- Holds the lower flank of a helicopter's removable nose cowl at a fixed distance from the frame.
- Datum: the outer face of a vertical frame web, at the centre of a 6.6 mm hole. The web is 2.5 mm thick.
- The cowl's inner face crosses the hole's axis about 130 mm outboard. It is tilted about 16 degrees to the web, mostly toward the nose.
- The cowl is 1.4 mm plastic sheet with a 5.5 mm hole there, square to its surface. It comes off often; the post stays.
- Load: air pressure or suction of 1.4 kPa at 170 km/h on roughly 0.12 m², so about 170 N either way.
- Outdoors, with rain and vibration.
- 40 a year, one for each side of the aircraft.

The post only has to bridge 130 mm and carry 170 N, mostly along its length, so a plain 20 mm bar of 6061 is ample and light. It is turned to length.

The outer end is cut at the skin's own slant. A square end would touch the thin sheet on one edge and dent it when the screw is tightened. The M5 thread there is 11 mm deep and stands square to the slanted face, so the screw's head lies flat on the cowl.

The foot is square and has an M6 thread 16 mm deep on the axis, for a screw from inside the web. That leaves 7 mm of metal round the thread. The slant has a direction, so the post is turned to match the cowl before the foot screw is tightened.

The model, in CadQuery:

```python
"""Lower cowl post."""

import math
import cadquery as cq

PITCH = {3: 0.5, 4: 0.7, 5: 0.8, 6: 1, 8: 1.25, 10: 1.5, 12: 1.75, 14: 2}
POST_D = 20

# A cowl post stands square on the frame; its end lies against the skin.
length = 129.6234  # along the axis
slant = 16.4128  # of the end face, in degrees


def drill(body, plane, d, depth):
    return body.cut(cq.Workplane(plane).circle(d / 2).extrude(-depth))


def tap(body, plane, d, depth):
    """A blind thread, and the core hole three pitches deeper."""
    body = drill(body, plane, d, depth)
    return drill(body, plane, round(d - PITCH[d] + 0.01, 1), depth + 3 * PITCH[d])


s, c = math.sin(math.radians(slant)), math.cos(math.radians(slant))
end = cq.Plane(origin=(0, 0, length), xDir=(c, 0, -s), normal=(s, 0, c))
foot = cq.Plane(origin=(0, 0, 0), xDir=(1, 0, 0), normal=(0, 0, -1))

part = cq.Workplane("XY").circle(POST_D / 2).extrude(length + 20)
part = part.cut(cq.Workplane(end).rect(3 * POST_D, 3 * POST_D).extrude(40))
part = tap(part, end, 5, 11)
part = tap(part, foot, 6, 16)

result = part
```
